A milling head's narrow gear case is open on one side; this cover closes the upper part of it and carries the outer ends of three shafts. Given as height above the cutter's axis and distance in front of it, they are a fixed idler pin of 50 at 411 and 40, a countershaft with a bearing 90 x 20 at 573 and 40, and an input shaft at 729 and 4, which has the same bearing and passes out through a seal 50 x 72 x 8; gear forces put 13 kN on the idler pin's seat at the motor's rated torque and up to 23 kN at its peak, and oil enters at 570 and 650, both 100 in front. The joint face is 305 to 820 high and reaches from 120 behind the axis to 190 in front, a belt pulley turns 66 outside it, chips and coolant strike the cover, a 0.5 rubber gasket across the case's open side seals the joint and bridges the seam with the lower cover, and eight are built a year.

The cover holds one end of each of three shafts, so its seats must line up with those in the case. It is aligned on the case and bolted, and only then are the holes reamed for the two 10 mm dowels that fix its place. It is milled from C45 plate, 31.5 thick over most of its area.

The idler pin sits 20 deep: at peak torque, 23,000 / (50 × 20) = 23 MPa. A boss 146 across and 24 high backs that seat, and still ends 11 short of the pulley's plane. The countershaft's seat is blind, so it needs no seal.

The input shaft needs bearing and seal one behind the other. A pad 8 high on the outside makes the plate 39.5 thick there; the bearing's recess takes 23 and the seal's 8.5, which leaves 8 of metal between them. The pad also takes in the two G1/8 oil inlets. Eight M8 screws along both edges close the joint.

The cover weighs 42 kg, too much to lift by hand, and its other holes give nothing to hang it by. So it has two M10 threads, 20 deep, for eye bolts in its outside face: both 550 high, one 70 behind the axis and one 142 in front. Their drillings end 6.5 short of the joint face, so no oil gets out by them. They lie either side of its centre of gravity, so that it can be lowered level onto the case, laid open side up.

CAD program (OpenSCAD, mm):

```openscad
// Upper gear cover.

$fn = 192;

eps = 0.01;

CLEAR_8 = 9;
CAP_8 = [13, 6];  // M8 cap screw: diameter of the head, width of its key
G18 = [9.73, 0.907];
PORT_G18 = [8.8, 10];  // ISO 1179 port: core, depth of the thread
SEAL_50 = [50, 72, 8];
PAD_H = 8;  // the pad stands so far off the cover's outside face
B_NJ210 = [50, 90, 20];
B_NUP2310 = [50, 110, 40];
CASE_HALF = 160;
CASE_BACK = -120;
CASE_FRONT = 190;
CASE_TOP = 820;
COVER_T = 31.5;
COVER_SPLIT = 305;
COVER_BOSS = [150, 24];
SLOW_MODULE = 6;
SPINDLE_TEETH = 30;
IDLER_TEETH = 36;
PINION_TEETH = 18;
FAST_MODULE = 4;
WHEEL_TEETH = 60;
INPUT_TEETH = 20;
TRAIN_ANGLES = [81, 87.5, 90, 103];

function radial(radius, angle, centre = [0, 0]) = centre + radius * [cos(angle), sin(angle)];

MESHES = [
    [SLOW_MODULE, SPINDLE_TEETH, IDLER_TEETH],
    [SLOW_MODULE, IDLER_TEETH, IDLER_TEETH],
    [SLOW_MODULE, IDLER_TEETH, PINION_TEETH],
    [FAST_MODULE, WHEEL_TEETH, INPUT_TEETH]
];

function shaft_centre(i) = i == 0 ? [0, 0] :
    radial(MESHES[i - 1][0] * (MESHES[i - 1][1] + MESHES[i - 1][2]) / 2, TRAIN_ANGLES[i - 1], shaft_centre(i - 1));

CENTRES = [for (i = [0:4]) shaft_centre(i)];  // (y, z) of spindle, two idlers, countershaft, input shaft
COVER_FACE = COVER_T - CASE_HALF;
SCREW_GRIP = 24;
UPPER_COVER_SCREWS = [for (y = [-105, 176], z = [330, 480, 660, 800]) [y, z]];
DOWEL_D = 10;
UPPER_COVER_DOWELS = [[172, 362], [-85, 740]];
UPPER_INLETS = [[100, 570], [100, 650]];
INLET_D = 6;
EYE_M10 = [10, 1.5, 20];  // thread for an eye bolt: diameter, pitch, depth
EYE_BOLTS = [[-70, 550], [142, 550]];  // either side of the centre of gravity

// A cylinder along x from x0 to x1, centred on a (y, z) point.
module rod(centre, d, x0, x1) {
    translate([x0, centre[0], centre[1]])
        rotate([0, 90, 0])
            cylinder(d = d, h = x1 - x0);
}

// A (y, z) profile extruded along x from x0 to x1.
module prism_x(x0, x1) {
    translate([x0, 0, 0])
        rotate([90, 0, 90])
            linear_extrude(height = x1 - x0)
                children();
}

module cover_pad() {
    y = CENTRES[2][0];
    z = CENTRES[2][1];
    half = COVER_BOSS[0] / 2;
    top = CENTRES[4][1] + 55;
    hull()
        for (side = [-1, 1]) {
            translate([y + side, z - 1]) circle(r = half - 1);
            translate([y + side * (half - 20), top - 20]) circle(r = 20);
        }
}

module bearing_bores() {
    rod(CENTRES[2], B_NUP2310[0], COVER_FACE - 20, COVER_FACE + eps);
    for (i = [3, 4]) {
        rod(CENTRES[i], B_NJ210[1], COVER_FACE - B_NJ210[2], COVER_FACE + eps);
        rod(CENTRES[i], B_NJ210[1] - 10, COVER_FACE - B_NJ210[2] - 3, COVER_FACE + eps);
    }
}

module seal_bore() {
    mouth = -CASE_HALF - PAD_H;
    rod(CENTRES[4], SEAL_50[1], mouth - eps, mouth + SEAL_50[2] + 0.5);
    rod(CENTRES[4], SEAL_50[0] + 10, mouth - eps, mouth + COVER_T);
}

// A drilling that begins with a pipe thread.
module inlet(place) {
    mouth = -CASE_HALF - PAD_H;
    rod(place, G18[0], mouth - eps, mouth + PORT_G18[1]);
    rod(place, PORT_G18[0], mouth - eps, mouth + PORT_G18[1] + ceil(3 * G18[1]));
    rod(place, INLET_D, mouth - eps, COVER_FACE + eps);
}

// A blind thread in the outside face, to lift the cover by.
module eye_thread(place) {
    mouth = -CASE_HALF;
    rod(place, EYE_M10[0], mouth - eps, mouth + EYE_M10[2]);
    rod(place, EYE_M10[0] - EYE_M10[1], mouth - eps, mouth + EYE_M10[2] + ceil(3 * EYE_M10[1]));
}

// A clearance hole with a counterbore for the screw's head.
module screw_hole(place) {
    rod(place, CLEAR_8, -CASE_HALF - eps, COVER_FACE + eps);
    rod(place, CAP_8[0] + 2, -CASE_HALF - eps, COVER_FACE - SCREW_GRIP);
}

module upper_gear_cover_holes() {
    bearing_bores();
    seal_bore();
    for (place = UPPER_COVER_DOWELS) rod(place, DOWEL_D, -CASE_HALF - eps, COVER_FACE + eps);
    for (place = UPPER_INLETS) inlet(place);
    for (place = EYE_BOLTS) eye_thread(place);
    for (place = UPPER_COVER_SCREWS) screw_hole(place);
}

difference() {
    union() {
        translate([-CASE_HALF, CASE_BACK, COVER_SPLIT])
            cube([COVER_T, CASE_FRONT - CASE_BACK, CASE_TOP - COVER_SPLIT]);
        prism_x(-CASE_HALF - PAD_H, -CASE_HALF + eps) cover_pad();
        rod(CENTRES[2], COVER_BOSS[0] - 4, -CASE_HALF - COVER_BOSS[1], -CASE_HALF + 2 * eps);
    }
    upper_gear_cover_holes();
}
```
